- Soft contact surface for the fingers in one loop of a pair of sewing scissors, with a rest for the forefinger ahead of the loop.
- Datum: pivot axis, mid-thickness of the hard handle, blade tip toward +x; mm.
- Room in the loop, z ±7. Its outline on both faces passes (−56, 25.5), (−72, 29.5), (−90.5, 27), (−107.5, 19), (−121.5, 6.5), (−125.5, −5.5), (−121.5, −14), (−113.5, −16.5), (−104, −13), (−89.5, −5.5), (−71, −1), (−56.5, 0.5), (−49, 6) and (−48.5, 16).
- At mid-height a hard rib, 3.4 thick, narrows that room to about 73 × 26.
- Forefinger recess in the shank: x −17 to −39, y 10 to 22, z ±4.2, open along the shank's outer edge. At mid-height a hard core fills it to about 2 from that edge. A groove 4.5 wide underneath joins it to the loop.
- Clear opening for the fingers: at least 60 long, and 18 wide over its middle half.
- Handle: glass-filled polypropylene. Fingers press with 150 N.
- Yearly need: 300,000.

Fingers press here for hours, so the piece is a soft TPE of a grade that bonds to polypropylene. It is injected straight into the handle. The groove lets one shot fill both ring and forefinger pad, so they come out as one piece.

The ring is 2 mm thick over the rib and wraps both sides of it, so it stays in place even if the bond fails. That leaves an opening of 69 × 22 mm.

The opening is narrowest at mid-height and widens in a crown toward both faces. The fingers therefore meet a rounded surface, and two plugs, one from each side, can form it. At each face the ring ends in a flat 0.7 mm wide beside the hard plastic, as a feather edge would fill badly and peel.

The part in CadQuery (millimetres):

```python
"""Finger liner. The ring in the loop and the pad on the shank, in one piece."""

import cadquery as cq

LOOP_H, SHANK_H = 7, 4.2  # half thicknesses
LAND = 0.7  # flat of a liner beside its seam
RIB_COVER = 2  # liner over the rib that stiffens the finger loop and keys the liner
FINGER_LOOP = [(-56, 25.5, 2.5), (-72, 29.5, 2), (-90.5, 27, 2), (-107.5, 19, 1.7), (-121.5, 6.5, 2), (-125.5, -5.5, 1.7), (-121.5, -14, 1.5),
               (-113.5, -16.5, 2), (-104, -13, 1.7), (-89.5, -5.5, 1.5), (-71, -1, 1.5), (-56.5, 0.5, 1.5), (-49, 6, 5.5), (-48.5, 16, 5.5)]
FINGER_HOLE = [(-59, 21.5), (-72, 25.5), (-90, 22.5), (-106.5, 14), (-117.5, 4), (-120.5, -4.5), (-117.5, -10),
               (-112, -11), (-105, -7.5), (-92, -1.2), (-73, 4.3), (-61, 6.5), (-55.5, 9), (-54, 14.5)]
RIM_ROUND, RIM_ROOT_R, LEDGE, BAND_ROUND = 1, 0.3, 2.5, 1  # the underside mirrors the top
SHANK_OUTER = [(-11.5, 14.5, 0.8), (-19.5, 15, 2), (-29, 15.7, 3), (-41, 23.5, 2)]
SHANK_INNER = [(-53, -3, 0.6), (-38, -3, 0.6), (-35, -2, 0.7), (-11, 12.5, 0.8)]
PAD = [(-20, 20, 0.3), (-31, 24, 0.3), (-38.5, 22, 0.3), (-38.5, 16, 2.5), (-34, 11, 4.5), (-26.5, 9.5, 4), (-20, 11, 3), (-17, 15, 0.3)]
CHANNEL, CHANNEL_DEPTH, CHANNEL_DRAFT = (-42, 13, 16, 4.5, 12), 1, 3  # x, y, length, width, turn: links liner and pad underneath
CROWNED = [(0, 0), (0.1, 0.36), (0.42, 0.72), (1, 1)]
SQUARISH = [(0, 0), (0.01, 0.05), (0.04, 0.2), (0.09, 0.45), (0.18, 0.68), (0.37, 0.86), (0.65, 0.95), (1, 1)]
RIBBED = [(0, 0), (0.04, 0.24), (0.92, 0.27), (1, 1)]
CORED = [(0, 0), (0.1, 0.5), (0.35, 0.65), (0.95, 0.7), (1, 1)]


def ring(rows, gaps, z):
    """The points of closed rows at height z, moved outward by one gap, or each by its own."""
    points = [cq.Vector(x, y, z) for x, y, *_ in rows]
    gaps = gaps if isinstance(gaps, list) else [gaps] * len(rows)
    return [point + (after - before).cross(cq.Vector(0, 0, 1)).normalized() * gap
            for before, point, after, gap in zip(points[-1:] + points, points, points[1:] + points, gaps)]


def closed(points):
    return cq.Wire.assembleEdges([cq.Edge.makeSpline(points, periodic=True, parameters=list(range(len(points) + 1)))])


def nosed(points):
    """A smooth outline with a straight nose between its last two points, and rounded corners."""
    side = cq.Edge.makeSpline(points[:-2], parameters=list(range(len(points) - 2)))
    nose = cq.Edge.makeLine(*points[-2:])
    inner, outer = [cq.Edge.makeSpline([a.endPoint(), b.startPoint()], tangents=[a.tangentAt(1), b.tangentAt(0)])
                    for a, b in ((side, nose), (nose, side))]
    return cq.Wire.assembleEdges([side, inner, nose, outer])


def sections(waist, face, flank, outline=closed):
    return [outline([w + cq.Vector((f - w).x * across, (f - w).y * across, (f - w).z * up) for w, f in zip(waist, face)])
            for across, up in flank]


def lofted(waist, faces, flank, ruled=False, outline=closed):
    """A solid lofted both ways from its waist to two flat faces."""
    skin = []
    for face in faces:
        wires = sections(waist, face, flank, outline)
        sides = [side for side in cq.Solid.makeLoft(wires, ruled).Faces() if side.geomType() != "PLANE"]
        skin += [*sides, cq.Face.makeFromWires(wires[-1])]
    return cq.Workplane(obj=cq.Solid.makeSolid(cq.Shell.makeShell(skin)))


def finger_seat():
    """Waist, faces and flank of the room that the finger liner is moulded into."""
    return ring(FINGER_HOLE, RIB_COVER, 0), [ring(FINGER_LOOP, 0, z) for z in (LOOP_H, -LOOP_H)], RIBBED, True


def finger_opening():
    """The same for the crowned opening that the fingers pass through."""
    return ring(FINGER_HOLE, 0, 0), [ring(FINGER_LOOP, -LAND, z) for z in (LOOP_H, -LOOP_H)], CROWNED, False


def pad_seat():
    """The same for the recess that the pad fills."""
    return ring(PAD, [-row[2] for row in PAD], 0), [ring(PAD, 0, z) for z in (SHANK_H, -SHANK_H)], CORED, True


def feed_channel():
    """The groove across the underside of rim and shank, through which one shot fills both liner and pad."""
    x, y, length, width, turn = CHANNEL
    return (
        cq.Workplane("XY", origin=(x, y, -LOOP_H))
        .transformed(rotate=(0, 0, turn))
        .rect(length, width)
        .extrude(LOOP_H - SHANK_H + CHANNEL_DEPTH, taper=CHANNEL_DRAFT)
    )


def finger_outside():
    """The finger handle before it is hollowed: shank and band, raised rims."""
    round_loop = ring(FINGER_LOOP, [row[2] + LEDGE for row in FINGER_LOOP], 0)[:-3]
    band = [*SHANK_OUTER, *[(p.x, p.y, BAND_ROUND) for p in round_loop], *SHANK_INNER]
    shank = lofted(ring(band, 0, 0), [ring(band, [-row[2] for row in band], z) for z in (SHANK_H, -SHANK_H)], SQUARISH, outline=nosed)
    rims = lofted(ring(FINGER_LOOP, [row[2] + RIM_ROUND for row in FINGER_LOOP], 0),
                  [ring(FINGER_LOOP, [row[2] for row in FINGER_LOOP], z) for z in (LOOP_H, -LOOP_H)], SQUARISH)
    outside = shank.union(rims)
    roots = [edge for face in outside.faces("|Z").vals() for root in face.innerWires() for edge in root.Edges()]
    return outside.newObject(roots).fillet(RIM_ROOT_R)


result = (
    lofted(*pad_seat())
    .union(feed_channel())
    .intersect(finger_outside())
    .union(lofted(*finger_seat()))
    .cut(lofted(*finger_opening()))
)
```
